We need the column that carries a two-armed robot, 300 a year. Heights are from the floor, and the datum is the vertical waist axis.

- **Floor:** a steel plate centred 92.5 mm behind the axis. It has M16 threads at ±140/±220 and ±220/±140 mm from that centre, and two 12 mm pins 190 mm to the right, 190 mm ahead and behind. Floor space is 600 x 600 mm.
- **Waist drive:** lowered in from above. Its 196 mm flange rests at 830 mm, with twelve M6 screws and a 6 mm dowel on a 183 mm circle. The 170 mm body hangs 56 mm below.
- **Torso:** its round rim, 240 mm across, turns just above 890 mm. At zero, a 3 mm key drops into a groove at the back of this rim and one in the column below it.
- **Connector panel:** 170 x 320 mm, low on the back, leaning 18 degrees, with twelve M5 screws. Its cables rise inside to the drive.
- **Earth:** the cell's lead takes an M8 screw in the foot, 190 mm to the left of the plate's centre and 190 mm behind it. The panel's lead takes an M4 screw in the window behind the panel.

Tables stand close in front. The load is 460 N m of tilt and 841 N m of torque about the axis. Indoors, dry.

Stiffness decides here, since tilt at the waist is magnified at the hands. I choose a hollow iron sand casting with a 17 mm wall. Taking the narrow top section throughout, I is about 7.4 x 10⁷ mm⁴. Then 460 N m over 808 mm tilts the top by 0.05 mm per metre, leaving out the panel window.

The column is round, from about 420 mm across at the foot to 240 mm at the waist. Its front line is upright for the tables, and it tapers at the sides and the rear. A 280 mm opening in the foot supports the main core and lets it out.

The foot is 500 mm square and 22 mm thick. Its underside is relieved by 3 mm inside a 55 mm band, so it bears at the bolts and less is milled. Two 5 mm pads on the back and right edges are milled as datum faces. The drive sits on a 20 mm deep ring, bored 170 mm to centre it. The panel lies in a milled recess with 4 mm of room all round.

The model, in CadQuery:

```python
"""Pedestal."""

import math
import cadquery as cq

PITCH = {5: 0.8, 6: 1}
EDGE_BREAK = 0.4  # of the milled edges at the sole and the waist; the casting is too large to tumble

# the waist's actuator
BODY = 170  # across the reducer and the motor
FLANGE_CIRCLE = 183
SCREW = 6
FLANGE_SCREW = 25
SEAT = 20  # depth of the casting's ring that the flange is screwed to
DOWEL = 12
GEAR_FACE = 8
LIP = 4

FOOT, FOOT_THICK, FOOT_CORNER, FOOT_BACK, FOOT_OPENING = 500, 22, 120, 92.5, 280
FOOT_PAD, FOOT_PAD_WIDE = 5, 70  # milled datum pads, on the back edge and the right one
SOLE_BAND, SOLE_RELIEF = 55, 3
FOOT_BOLTS, FOOT_PINS = (140, 220), [(-190, 190), (-190, -190)]
WAIST_HEIGHT = 890
WAIST_RADIUS = 120
PEDESTAL_ROWS = [(10, 212), (290, 170), (500, 138), (620, 126), (740, 121), (WAIST_HEIGHT + 10, WAIST_RADIUS)]  # height, radius; the front line is upright
PEDESTAL_WALL, WAIST_SEAT, WAIST_WELL = 17, 830, 216
PANEL = (170, 320)
PANEL_AT = (0, 202, 232)
PANEL_LEAN = 18
EARTH_SCREW = (190, -190)  # takes the lug of the cell's earth lead
EARTH_LUG = (58, -133)
EARTH_LUG_SUNK = 8
DRAFT = 1.2
MARK_LONG = 9
MARK_WIDE = 3


def polar(radius, *angles):
    return [(radius * math.cos(math.radians(t)), radius * math.sin(math.radians(t))) for t in angles]


def bolt_circle(diameter, count, start=0):
    return polar(diameter / 2, *(start + 360 * k / count for k in range(count)))


def corners(x, y):
    return [(i * x, j * y) for i, j in ((1, 1), (-1, 1), (-1, -1), (1, -1))]


def rounded(length, width, radius):
    return cq.Sketch().rect(length, width).vertices().fillet(radius)


def turned(points, z=0):
    """A half section of (radius, z) corners, revolved about z."""
    return cq.Workplane("XZ", origin=(0, 0, z)).polyline(points).close().revolve(360, (0, 0), (0, 1))


def drilled(plane, points, d, depth, kind="drill", through=False):
    """The metal that like holes take away, which go down from a plane. kind: drill, tap or ream."""
    side = [(0, 0.5), (d / 2, 0.5), (d / 2, -depth)]
    if through:
        side.append((0, -depth))
    else:
        drill, beyond = {"tap": (d - PITCH.get(d, 0), 3 * PITCH.get(d, 0)), "ream": (d - 0.2, 1)}[kind]
        bottom = -depth - beyond
        point = drill / 2 * math.tan(math.radians(20))
        side += [(drill / 2, -depth), (drill / 2, bottom), (0, bottom - point)]
    tool = turned(side).val()
    return cq.Workplane(plane).pushPoints(points).eachpoint(lambda loc: tool.moved(loc), True)


def eased(rows, count):
    """Rows at even steps of their first column, on curves that pass through the given rows and never overshoot them."""
    rates = [[(v - u) / (b[0] - a[0]) for u, v in zip(a, b)] for a, b in zip(rows, rows[1:])]
    slopes = [rates[0], *([2 * p * q / (p + q) if p * q > 0 else 0 for p, q in zip(a, b)] for a, b in zip(rates, rates[1:])), rates[-1]]
    for step in range(count):
        at = rows[0][0] + (rows[-1][0] - rows[0][0]) * step / (count - 1)
        k = max(i for i in range(len(rates)) if rows[i][0] <= at)
        span = rows[k + 1][0] - rows[k][0]
        t = (at - rows[k][0]) / span
        yield [a + t * t * (3 - 2 * t) * (b - a) + span * t * (1 - t) * ((1 - t) * p - t * q) for a, b, p, q in zip(rows[k], rows[k + 1], slopes[k], slopes[k + 1])]


def panel_seat(offset=0):
    """The plane of the panel on the robot's back, or one parallel to it."""
    x, y, z = PANEL_AT
    out, up = math.cos(math.radians(PANEL_LEAN)), math.sin(math.radians(PANEL_LEAN))
    return cq.Plane(origin=(x, y + offset * out, z + offset * up), xDir=(-1, 0, 0), normal=(0, out, up))


WAIST = cq.Plane(origin=(0, 0, WAIST_SEAT), xDir=(0, -1, 0), normal=(0, 0, 1))
SOLE = cq.Plane(origin=(0, FOOT_BACK, 0), xDir=(1, 0, 0), normal=(0, 0, -1))
PANEL_SCREWS = corners(74, 153) + [(0, 153), (0, -153)] + [(x, y) for x in (-78, 78) for y in (-76, 0, 76)]
PANEL_LAP, PANEL_GAP = 15, 4


def pedestal_loft(low, high, wall=0):
    """The column between two heights"""
    rings = [
        cq.Wire.makeCircle(r - wall, cq.Vector(0, 0, 0), cq.Vector(0, 0, 1)).moved(cq.Location((0, r - WAIST_RADIUS, z), (0, 0, 1), 90))
        for z, r in eased(PEDESTAL_ROWS, 12)
    ]
    slab = cq.Workplane(origin=(0, 0, low)).rect(1000, 1000).extrude(high - low)
    return cq.Workplane(obj=cq.Solid.makeLoft(rings)).intersect(slab)


def pedestal_skin():
    pads = (
        cq.Workplane(origin=(0, FOOT_BACK, 0))
        .moveTo(0, FOOT / 2).rect(FOOT_PAD_WIDE, 2 * FOOT_PAD)
        .moveTo(-FOOT / 2, 0).rect(2 * FOOT_PAD, FOOT_PAD_WIDE)
        .extrude(FOOT_THICK)
    )
    relief = (
        cq.Workplane(origin=(0, FOOT_BACK, SOLE_RELIEF - 10))
        .placeSketch(rounded(FOOT - 2 * SOLE_BAND, FOOT - 2 * SOLE_BAND, FOOT_CORNER - SOLE_BAND))
        .extrude(10)
    )
    return (
        cq.Workplane(origin=(0, FOOT_BACK, 0))
        .placeSketch(rounded(FOOT, FOOT, FOOT_CORNER))
        .extrude(FOOT_THICK, taper=DRAFT)
        .union(pads)
        .union(pedestal_loft(FOOT_THICK / 2, WAIST_HEIGHT))
        # where the column meets the foot
        .edges(cq.selectors.BoxSelector((-225, -140, FOOT_THICK - 1), (225, 320, FOOT_THICK + 1), boundingbox=True))
        .fillet(12)
        .faces("<Z").edges().chamfer(EDGE_BREAK)
        .cut(relief)
    )


def pedestal_room():
    """The cored inside"""
    # the wall behind the panel
    wall = cq.Workplane(panel_seat(-PEDESTAL_WALL)).rect(FOOT, PANEL[1] + 2 * (PANEL_GAP + PEDESTAL_WALL)).extrude(100)
    opening = (
        cq.Workplane(panel_seat(-PEDESTAL_WALL - 1))
        .placeSketch(rounded(PANEL[0] - 2 * PANEL_LAP, PANEL[1] - 2 * PANEL_LAP, 8))
        .extrude(PEDESTAL_WALL + 6)
    )
    lug = cq.Workplane(panel_seat(-PEDESTAL_WALL)).pushPoints([EARTH_LUG]).circle(16).extrude(PEDESTAL_WALL - EARTH_LUG_SUNK)
    foot_opening = cq.Workplane(origin=(0, FOOT_BACK, -6)).circle(FOOT_OPENING / 2).extrude(FOOT_THICK + 7)
    return pedestal_loft(FOOT_THICK, WAIST_SEAT - SEAT, PEDESTAL_WALL).cut(wall).union(opening).cut(lug).union(foot_opening)


def panel_recess():
    return (
        cq.Workplane(panel_seat())
        .placeSketch(rounded(PANEL[0] + 2 * PANEL_GAP, PANEL[1] + 2 * PANEL_GAP, 14))
        .extrude(60)
    )


def waist_edge():
    """What the chamfer takes from the rim at the waist."""
    inner, reach = WAIST_RADIUS - EDGE_BREAK, 2
    return turned([(inner - reach, reach), (inner + reach, reach), (inner + reach, -reach)], WAIST_HEIGHT)


def waist_well():
    return turned(
        [
            (0, 60),
            (WAIST_WELL / 2, 60),
            (WAIST_WELL / 2, 0),
            (BODY / 2 + 0.4, 0),
            (BODY / 2, -0.4),
            (BODY / 2, -SEAT - 1),
            (0, -SEAT - 1),
        ],
        WAIST_SEAT,
    )


# zero mark in the rim, at the back
rim_mark = (
    cq.Workplane(origin=(0, WAIST_RADIUS - 2.5 + 5, WAIST_HEIGHT - MARK_LONG))
    .slot2D(10, MARK_WIDE, 90)
    .extrude(MARK_LONG)
)

through = FOOT_THICK + 0.5
screw_depth = FLANGE_SCREW - (GEAR_FACE + LIP) + 2 * PITCH[SCREW]

result = (
    pedestal_skin()
    .cut(waist_edge())
    .cut(pedestal_room())
    .cut(panel_recess())
    .cut(waist_well())
    .cut(rim_mark)
    # actuator screws and dowel
    .cut(drilled(WAIST, bolt_circle(FLANGE_CIRCLE, 12, 15), SCREW, screw_depth, "tap"))
    .cut(drilled(WAIST, polar(FLANGE_CIRCLE / 2, 0), SCREW, DOWEL / 2, "ream"))
    # floor bolts, floor pins and earth screw
    .cut(drilled(SOLE, corners(*FOOT_BOLTS) + corners(*FOOT_BOLTS[::-1]), 18, through, through=True))
    .cut(drilled(SOLE, FOOT_PINS, 12, through, "ream", through=True))
    .cut(drilled(SOLE, [EARTH_SCREW], 8, through, "tap", through=True))
    # earth lug and panel screws
    .cut(drilled(panel_seat(-EARTH_LUG_SUNK), [EARTH_LUG], 4, PEDESTAL_WALL - EARTH_LUG_SUNK, "tap", through=True))
    .cut(drilled(panel_seat(), PANEL_SCREWS, 5, 11, "tap"))
)
```
